We need a grip by which one finger lifts a small, flat safe lid. It is held under the flange of the lock on top of the lid. Datum: the lock's axis and the lid's top face.

The lock's collar is 19.9 mm across. Round it the flange has a recess 45 across, whose ceiling is 1.5 above the lid; the flange clamps whatever lies there. On the hinge side the flange's rim, 24 from the axis, has a gap 25.4 wide. A knob 50 across turns above the flange, from 5 to 22 high, and fingers must get round it. Nothing may stand more than 35 above the lid.

The finger may pull up with 100 N at the grip's far end. The part is handled daily and always in sight. 3,000 a year.

The recess suits a flat strip 1.5 mm thick, so the pull is one piece: an eye under the flange and an arm that rises to a hook. The eye is 43 mm across with a 20.6 mm hole over the collar. The arm is 25 mm wide and leaves through the gap in the rim, which also keeps it from turning.

The arm leans away from the knob, with about 5 mm between them at the knob's foot and more above. It bends over at about 27 mm high and ends 57 mm from the axis, which leaves a finger's room below.

At 100 N the lever from the rim is 33 mm, and the strip sees 3,300 / 9.4 = 352 MPa. Soft stainless would stay bent, so I use hard 301. Hard strip asks for large bends, here 6 and 10 mm inside. It is laser cut, formed, tumbled and polished.

CAD program (CadQuery, mm):

```python
"""Finger pull."""

import cadquery as cq

PULL_HOLE, PULL_EYE = 20.6, 43
PULL_T, PULL_W, PULL_RADII, PULL_TIP_R = 1.5, 25, (6, 10), 1.5
PULL_PATH = [(0, PULL_T / 2), (29, PULL_T / 2), (43.5, 28), (57, 25)]


def folded(path, t, radii, width):
    """Bent sheet, from the corners of its middle line and its inside radii."""
    points = [cq.Vector(y, z, 0) for y, z in path]
    normals = [cq.Vector(a.y - b.y, b.x - a.x, 0).normalized() for a, b in zip(points, points[1:])]
    mitres = [
        (m + n) * (t / 2 / (1 + m.dot(n)))
        for m, n in zip(normals[:1] + normals, normals + normals[-1:])
    ]
    left = [p + m for p, m in zip(points, mitres)]
    right = [p - m for p, m in zip(points, mitres)]
    outline = [(p.x, p.y) for p in left + right[::-1]]
    sheet = cq.Workplane("YZ").polyline(outline).close().extrude(width / 2, both=True)

    for i, r in enumerate(radii, start=1):
        turns_left = normals[i - 1].cross(normals[i]).z > 0
        inside, outside = (left[i], right[i]) if turns_left else (right[i], left[i])
        for corner, radius in ((inside, r), (outside, r + t)):
            edge = cq.selectors.NearestToPointSelector((0, corner.x, corner.y))
            sheet = sheet.edges(edge).fillet(radius)
    return sheet


pull = folded(PULL_PATH, PULL_T, PULL_RADII, PULL_W)
pull = pull.faces(">Y").edges("not |X").fillet(PULL_TIP_R)
pull = pull.union(cq.Workplane("XY").circle(PULL_EYE / 2).extrude(PULL_T))
pull = pull.cut(cq.Workplane("XY").circle(PULL_HOLE / 2).extrude(PULL_T))

result = pull
```
